Fills the oval in the top of a pool robot and makes room for its folding handle. Datum: floor under the robot's centre, nose at −y, z up.
- Cap: oval opening 133.8 × 181.2 mm centred at y 17.5; its rim's lower edge is at z 136.4.
- Screw wells below, tops at z 134.4, at (±44, −68) and (±81, 20). Cap bosses come down onto the same points, at z 136.4, with 2.9 mm screws.
- Surface: continues the cap's crown, 420 mm radius across and 1,700 along, highest at z 160, y −100.
- Handle: a U with arms 17 mm wide along the oval's edge. Pivot at y 24, z 143, 3 mm pins, hub radius 6.3; it folds toward the tail and swings 96°.
- The cap takes the lift: the pins lie in slots in its underside, open below, 3.5 mm wide at the mouth, which run from the oval out to x ±73.5. The panel supports the pins from below and stops the handle at both ends of its swing.
- Trapped air must escape here. Sun, chlorine.
- 60,000 a year.

The panel carries little load, so its shape follows the handle and the clamping. ASA stands the sun.

A flange 2 mm thick, from z 134.4 to 136.4, fills the gap between wells and cap. It reaches under the cap's rim, and four ears lie in the screw joints, so the panel needs no screws of its own.

Ahead of the handle the surface follows the crown with a 2.7 mm wall. Behind, a trough at z 136.4 takes the handle and leaves an island between its arms, 18.1 mm in from the oval's edge. Small blocks stand 0.1 mm under the pins and keep them from dropping. Two round pads meet the arms when the handle is folded, and the trough's front edge stops them at 96°.

The front edge is the panel's highest, so the vent is there: a slot about 18 mm wide and 1.4 mm across, hidden in the seam against the cap. The mould parts under the flange, and the hollow underside keeps the walls even.

CAD program (CadQuery, mm):

```python
"""Top panel."""

import math
import cadquery as cq

DRAFT = 1.0
PIN_DRAFT = 0.6
PLAY = 0.3
SIDES = (1, -1)
CLEAR_D = 3.3
CREST_Y = -100
CREST_Z = 160
RIDGE_R = 1700
CROWN_R = 420
CAP_WALL = 2.7
OVAL_Y, OVAL_X, OVAL_L = 17.5, 66.8, 90.5
OVAL_CORNERS = {-1: (7, 33, 56), 1: (13, 38, 50.5)}  # centre and radius, front and rear
HANDLE_W = 17
HANDLE_RISE = (44, 84, 154)  # its underside climbs between these y to this height
PIVOT_Y = 24
PIVOT_Z = 143
HANDLE_HUB_R = 6.3
TROUGH_Y, TROUGH_Z, PANEL_T = 13.2, 136.4, 2
PIN_D = 3
CAP_SCREWS = [(44, -68, TROUGH_Z - PANEL_T), (81, 20, TROUGH_Z - PANEL_T), (29, 111.5, 127)]  # x, y, top of the dome's well
AIR_VENT_W, AIR_VENT_GAP = 20, 1.3  # at the highest point of cap and panel


def slope(degrees):
    return math.tan(math.radians(degrees))


def prism(x, y, width, length, root, tip, draft=DRAFT):
    """A rectangle raised from height root, where it has its size, to height tip; it narrows by the draft."""
    narrowing = 2 * (tip - root) * slope(draft)
    return (
        cq.Workplane("XY", origin=(x, y, root))
        .rect(width, length)
        .workplane(offset=tip - root)
        .rect(width - narrowing, length - narrowing)
        .loft(ruled=True)
    )


def crown(depth=0.0):
    """All that lies under the doubly curved top of cap and panel."""
    top, centre = CREST_Z - depth, CREST_Z - CROWN_R
    edge = centre + math.sqrt((CROWN_R - depth) ** 2 - 100**2)
    return (
        cq.Workplane("XZ", origin=(0, CREST_Y, 0))
        .moveTo(-100, edge)
        .threePointArc((0, top), (100, edge))
        .lineTo(100, 90)
        .lineTo(-100, 90)
        .close()
        .revolve(10, (0, CREST_Z - RIDGE_R), (-1, CREST_Z - RIDGE_R))
    )


def top_outline(inset, z):
    """The oval of top panel and handle: tangent arcs for sides, corners and ends."""
    edges = []
    for end, (x, y, r) in OVAL_CORNERS.items():
        corner = cq.Vector(x, y)
        side = cq.Vector(((OVAL_X - r) ** 2 - corner.Length**2) / (2 * (OVAL_X - r - x)), 0)
        tip = cq.Vector(0, ((OVAL_L - r) ** 2 - corner.Length**2) / (2 * (OVAL_L - r - y)))
        ways = [cq.Vector(1, 0), (corner - side).normalized(), (corner - tip).normalized(), cq.Vector(0, 1)]
        arcs = [(side, OVAL_X - side.x), (corner, r), (tip, OVAL_L - tip.y)]
        for s in SIDES:
            for (centre, radius), a, b in zip(arcs, ways, ways[1:]):
                points = [centre + way * (radius - inset) for way in (a, (a + b).normalized(), b)]
                edges.append(cq.Edge.makeThreePointArc(*[cq.Vector(s * p.x, OVAL_Y + end * p.y, z) for p in points]))
    return cq.Wire.assembleEdges(edges)


def top_oval(inset, root, tip, draft=PIN_DRAFT):
    outlines = [top_outline(inset, root), top_outline(inset + (tip - root) * slope(draft), tip)]
    return cq.Workplane("XY").newObject(outlines).toPending().loft(ruled=True)


def air_vent(inset0, inset1, depth, grow=0.0):
    """A slot through the front of the oval, up to depth under the crown: without it the robot would hold enough air to float."""
    half = AIR_VENT_W / 2 + grow
    wall = top_oval(inset0, TROUGH_Z - 5, CREST_Z + 2).cut(top_oval(inset1, TROUGH_Z - 6, CREST_Z + 3))
    return wall.intersect(prism(0, OVAL_Y - OVAL_L, 2 * half, 20, TROUGH_Z - 4, CREST_Z + 1)).intersect(crown(depth))


def panel_room(wall):
    """The hollow under the top panel: wide ahead of the handle, narrow between its arms."""
    z0 = TROUGH_Z - PANEL_T - 1
    ahead = top_oval(PLAY + wall, z0, CREST_Z + 1).intersect(
        prism(0, TROUGH_Y - wall - 60, 160, 120, z0 - 1, CREST_Z + 2, draft=PIN_DRAFT)
    )
    return ahead.union(top_oval(HANDLE_W + 1.1 + wall, z0, CREST_Z + 1)).intersect(crown(wall))


base = TROUGH_Z - PANEL_T
ears = [(s * x, y) for x, y, _ in CAP_SCREWS for s in SIDES if y < PIVOT_Y]
trough = prism(0, TROUGH_Y + 60.3, 160, 120, TROUGH_Z, CREST_Z + 2, draft=-PIN_DRAFT).cut(
    top_oval(HANDLE_W + 1.1, TROUGH_Z - 1, CREST_Z + 3)
)
panel = top_oval(0.15, base + 1, CREST_Z + 1).intersect(crown()).cut(trough)

# flange and ears that the cap's screws clamp, and the rests of the handle and its pins
panel = panel.union(cq.Workplane("XY").newObject([top_outline(-2.2, base)]).toPending().extrude(PANEL_T))
for x, y in ears:
    dx, dy = 0.15 * x, 0.15 * (y - OVAL_Y)
    ear = (
        cq.Workplane("XY", origin=(x - dx, y - dy, base))
        .slot2D(2 * math.hypot(dx, dy) + 12, 12, math.degrees(math.atan2(dy, dx)))
        .extrude(PANEL_T)
    )
    panel = panel.union(ear)
for s in SIDES:
    panel = panel.union(prism(s * (OVAL_X + 3), PIVOT_Y, 5, 3, base + 1, PIVOT_Z - PIN_D / 2 - 0.1))
handle_rests = (
    cq.Workplane("XY", origin=(0, 0, base + 1))
    .pushPoints([(s * (OVAL_X - HANDLE_W / 2 - 1), HANDLE_RISE[0] - 7) for s in SIDES])
    .circle(14 / 2)
    .extrude(PIVOT_Z - HANDLE_HUB_R - base - 1)
)
panel = panel.union(handle_rests).cut(panel_room(CAP_WALL))
screw_holes = (
    cq.Workplane("XY", origin=(0, 0, base - 1))
    .pushPoints(ears)
    .circle(CLEAR_D / 2)
    .extrude(PANEL_T + 2)
)
panel = panel.cut(screw_holes)

# air vent, which opens in the seam against the cap
panel = panel.cut(air_vent(-0.2, CAP_WALL + 1.5, CAP_WALL + 0.3)).cut(air_vent(-0.1, AIR_VENT_GAP, -0.5, -0.5))

result = panel
```
